Yarn and jacket of a 3 mm optical cable must be gripped on a brass anchor so that the yarn takes 90 N. Measured from the anchor's neck, a barrel of 3.04 mm diameter runs for 5.5 and has two grooves, 0.9 wide and 2.6 across at the bottom, which start at 1.4 and 3.3; then a spigot of 2 mm runs on for another 3.5 inside the jacket. A rubber boot slides over the joint afterwards and accepts up to 4 mm of diameter over a length of 9.2. Each year takes 200,000 of these grips.

Yarn holds best when it is bent over edges and not just squeezed, so the grip is a soft copper ring, cut from tube and crimped in place. Soft copper takes the shape of the grooves and hardly springs back. The ring is 9 mm long and covers both the barrel and the spigot.

Over the barrel it keeps an outside of 3.75, which the boot accepts. At each groove it is pinched to an inside of 2.6, and the yarn has to follow the step down and up again. Its last 2.5 mm are pinched to the same size over the jacket, which leaves 0.3 mm between ring and spigot and clamps the jacket there. These are sizes on bare metal: the crushed yarn will hold the ring out a little. The grip depends on how it is spread, so the 90 N is to be proved by pull tests.

The model, in CadQuery:

```python
"""Crimp ring."""

import cadquery as cq

CABLE_D = 3
NECK_D = 3.75
BARREL_L = 5.5
YARN_GROOVES, YARN_GROOVE_W, PINCH_BORE = (1.4, 3.3), 0.9, 2.6
RING_L, PINCH_L, PINCH_D, PINCH_SLOPE = 9, 2.5, 3.45, 0.2  # the ring is pinched into the grooves, and on the jacket

wide, narrow = (NECK_D, CABLE_D), (PINCH_D, PINCH_BORE)
pinch = ((0, wide), (PINCH_SLOPE, narrow), (YARN_GROOVE_W - PINCH_SLOPE, narrow), (YARN_GROOVE_W, wide))
rows = [(0, wide), *[(start + z, sizes) for start in YARN_GROOVES for z, sizes in pinch],
        (BARREL_L, wide), (RING_L - PINCH_L, narrow), (RING_L, narrow)]
outside, inside = ([(sizes[k] / 2, z) for z, sizes in rows] for k in (0, 1))

result = (
    cq.Workplane("XZ")
    .polyline([*outside, *inside[::-1]])
    .close()
    .revolve(360, (0, 0, 0), (0, 1, 0))
)
```
